The load wheels of a reach truck turn on fixed axles that stick out from the legs on one side only. Design that axle.

- It is carried by an upright web 25.4 mm thick with a 50 mm bore. The inner side of the web must stay flush, because rollers run past it.
- The wheel turns on two 6310 bearings (50 x 110 x 27 mm). The first starts 6.3 mm outboard of the web's outer face, and the second starts 64 mm further out. A spacer keeps their inner rings apart.
- The inner rings must be clamped, and the wheel must come off from outside.
- Load: 24 kN upward at the middle of the tyre, 56.3 mm from the web's outer face.
- Indoors, with wet floors after cleaning.
- 300 a year.

The axle is welded in, so it has to be a weldable steel, and a round part with steps is a turning job. It is S355 bar, turned in two chuckings.

- **Root.** A 49.9 mm spigot fills the web's bore through its whole thickness. A 66 mm shoulder rests on the outer face and is welded round. A 5 mm bevel at the spigot's tail makes a groove for a second weld, which is dressed flush for the rollers.
- **Shoulder.** It is 6.3 mm thick and sets the first bearing's place.
- **Seat.** It is 49.98 mm in diameter, an easy fit for rings that don't turn. It ends 0.5 mm short of the outer bearing's face, so an end washer clamps the inner rings and not the axle.
- **End.** An M16 thread, 28 mm deep, takes the washer's screw.

At the web's face the bending stress is 24,000 x 56.3 / 12,200 mm³ = 111 MPa, about a third of yield.

CAD program (build123d, mm):

```python
"""Stub axle, drawn upright: z = 0 is the web's outer face, and +z points outboard. Its spigot goes through the leg's web. It is welded round its shoulder, and in the groove at its tail, which is dressed flush."""

from build123d import *

PITCH = {3: 0.5, 4: 0.7, 5: 0.8, 6: 1, 8: 1.25, 10: 1.5, 12: 1.75, 16: 2, 20: 2.5}
HALF_W = 635
LEG_W = 114.3
LEG_X = HALF_W - LEG_W
TRACK_WALL = 25.4
LOAD_X = 527
LOAD_BEARING, LOAD_SPAN, AXLE_HOLE = (50, 110, 27), 64, 50  # 6310


def shape(plane, *points):
    """A face through (u, v) corners; a third number rounds that corner."""
    with BuildSketch() as sketch:
        Polygon(*(p[:2] for p in points), align=None)
        for u, v, radius in (p for p in points if len(p) > 2):
            fillet(sketch.vertices().sort_by_distance((u, v, 0))[0], radius)
    face = sketch.sketch.face()
    return plane * (face if face.normal_at().Z > 0 else -face)


def tap(plane, d, spots, depth):
    """Blind tapped holes, drilled three pitches deeper than the thread."""
    core, deep = round(d - PITCH[d] + 0.001, 1) / 2, depth + 3 * PITCH[d]
    hole = Solid.revolve(shape(Plane.XZ, (0, 0), (d / 2, 0), (d / 2, -depth), (core, -depth), (core, -deep), (0, -deep - 0.6 * core)), 360, Axis.Z)
    with Locations(plane), Locations(*spots):
        add(hole, mode=Mode.SUBTRACT)


def turned(*points, axis=Axis.Z, plane=Plane.XZ):
    revolve(shape(plane, *points), axis)


seat, spigot, base = (LOAD_BEARING[0] - 0.02) / 2, AXLE_HOLE / 2 - 0.05, LOAD_X - LEG_X
end = base + LOAD_SPAN + LOAD_BEARING[2] - 0.5
with BuildPart() as p:
    turned((0, -TRACK_WALL), (spigot - 5, -TRACK_WALL), (spigot, 5 - TRACK_WALL), (spigot, 0), (33, 0), (33, base), (seat, base), (seat, end - 1), (seat - 1, end), (0, end))
    tap(Plane.XY.offset(end), 16, [(0, 0)], 28)

result = p.part
```
